- Closes from above over a robot's gear motor and the two bearings of its wheel. The housing below holds their lower halves and stops the motor turning.
- Datum: the axle, and the gearbox's front face; outward is positive.
- Gearbox: 20 mm across, from -20 to 0.
- Bearings: 19 mm across from 2 to 7; 21 mm across from 11 to 16.
- Posts: four, at -10 and +10 along and ±18.5 across; tops 9.5 mm below the axle. Pan-head screws of 2.9 mm, driven from above.
- Room: a wall at +16.2; a cover plate 25 mm to one side; 20 mm above the axle.
- Worst load: 120 N upward at the outer bearing, when a paw leans above the wheel.
- One product has a left and a right drive; 40,000 a year in all.

Left and right drives are half a turn apart, so a clamp that is the same on both sides of the axle serves both from one ABS mould. It parts at axle height, with the three half-round seats on the core.

The shell over the seats is 2 mm thick at the outer bearing and 2.5 mm at the gearbox. The inner bearing is held on a land 3 mm wide.

The posts end 9.5 mm below the axle, so each screw sits at the bottom of a well that reaches down to its post, with a 2 mm floor under the head.

The load comes at 13.5 mm, close to the outer pair of screws. Two arched ribs, 1.4 mm thick at their crest and 16 mm high over the axle, cross the clamp there and run down to those screws. They pass on either side of the wells, which leaves the screwdriver's way free.

CAD program (CadQuery, mm):

```python
"""Motor clamp. x runs outward and z upward; the axle lies at y = 0, z = 50, and the gearbox's front face at x = 52."""

import math
import cadquery as cq

CLEAR = 3.3
EAR = 2
AXLE = 50
WELL = 70.5
BEARING_D = 21
BEARING_W = 5
BEARING_X = 63
INBOARD_D = 19
INBOARD_X = 54
MOTOR_D = 20
CLAMP_X, CLAMP_Y, CLAMP_Z = (42, 62), 18.5, 40.5
CLAMP_SCREWS = [(x, t * CLAMP_Y) for x in CLAMP_X for t in (1, -1)]


def tan(degrees):
    return math.tan(math.radians(degrees))


def post(x, y, tip, root, d, draft=0.8):
    """A round boss or core pin, d across at its tip, that widens toward its root."""
    height = root - tip
    return cq.Solid.makeCone(d / 2, d / 2 + height * tan(draft), height, cq.Vector(x, y, tip), cq.Vector(0, 0, 1))


def block(u, v, tip, root, draft=0.6):
    """A rib or pocket that spans u and v at its tip and widens toward its root."""
    grow = abs(root - tip) * tan(draft)
    width, depth = u[1] - u[0], v[1] - v[0]
    return (
        cq.Workplane("XY", origin=(sum(u) / 2, sum(v) / 2, root))
        .rect(width + 2 * grow, depth + 2 * grow)
        .workplane(offset=tip - root)
        .rect(width, depth)
        .loft(ruled=True)
    )


def screw_well(x, y, seat, top, grow=0):
    """The bore of a well whose floor lies on a post at seat; with grow, that far into its floor and 0.9 times as far into its wall."""
    return post(x, y, seat + EAR - grow, top, 6.4 + 1.8 * grow, 1)


def clamp_bounds():
    return block((CLAMP_X[0] - 6.3, BEARING_X + BEARING_W - 0.7), (-30, 30), AXLE + 13, AXLE, 3.2)


def make_motor_clamp():
    """Shuts over the gearbox and both bearings; its screws sit in wells. Two ribs lead the outer bearing's load to the screws beside it."""
    middle, r = INBOARD_X + BEARING_W / 2, MOTOR_D / 2
    start = CLAMP_X[0] - 8
    clamp = (
        cq.Workplane("YZ", origin=(start, 0, AXLE))
        .circle(BEARING_D / 2 + EAR)
        .extrude(WELL - start)
        .intersect(clamp_bounds())
    )

    flange = (
        cq.Workplane("XY", origin=(sum(CLAMP_X) / 2, 0, AXLE))
        .rect(CLAMP_X[1] - CLAMP_X[0] + 11.6, 2 * CLAMP_Y + 11.6)
        .extrude(EAR)
        .edges("|Z")
        .fillet(5.8)
    )
    clamp = clamp.union(flange)

    arch_rib = (
        cq.Workplane("YZ")
        .polyline([
            (-CLAMP_Y - 2, AXLE + 1), (CLAMP_Y + 2, AXLE + 1), (CLAMP_Y + 1, AXLE + 5),
            (6, AXLE + 16), (-6, AXLE + 16), (-CLAMP_Y - 1, AXLE + 5)])
        .close()
        .extrude(WELL)
    )
    for x in (CLAMP_X[1] - 4.3, CLAMP_X[1] + 4.3):
        clamp = clamp.union(arch_rib.intersect(block((x - 0.7, x + 0.7), (-30, 30), AXLE + 16, AXLE)))

    for x, y in CLAMP_SCREWS:
        screw_hole = cq.Workplane("XY", origin=(x, y, CLAMP_Z - 1)).circle(CLEAR / 2).extrude(AXLE - CLAMP_Z + 1)
        clamp = (
            clamp.union(screw_well(x, y, CLAMP_Z, AXLE + 1, EAR))
            .cut(screw_well(x, y, CLAMP_Z, AXLE + 3))
            .cut(screw_hole)
        )

    seats = (
        cq.Workplane("XZ", origin=(0, 0, AXLE))
        .polyline([
            (0, 0), (0, r), (middle - 1.8, r), (middle - 1.5, INBOARD_D / 2), (middle + 1.5, INBOARD_D / 2),
            (middle + 1.8, r), (BEARING_X - 0.4, r), (BEARING_X - 0.1, BEARING_D / 2), (WELL, BEARING_D / 2), (WELL, 0)])
        .close()
        .revolve(360, (0, 0, 0), (1, 0, 0))
    )
    return clamp.cut(seats)


result = make_motor_clamp()
```
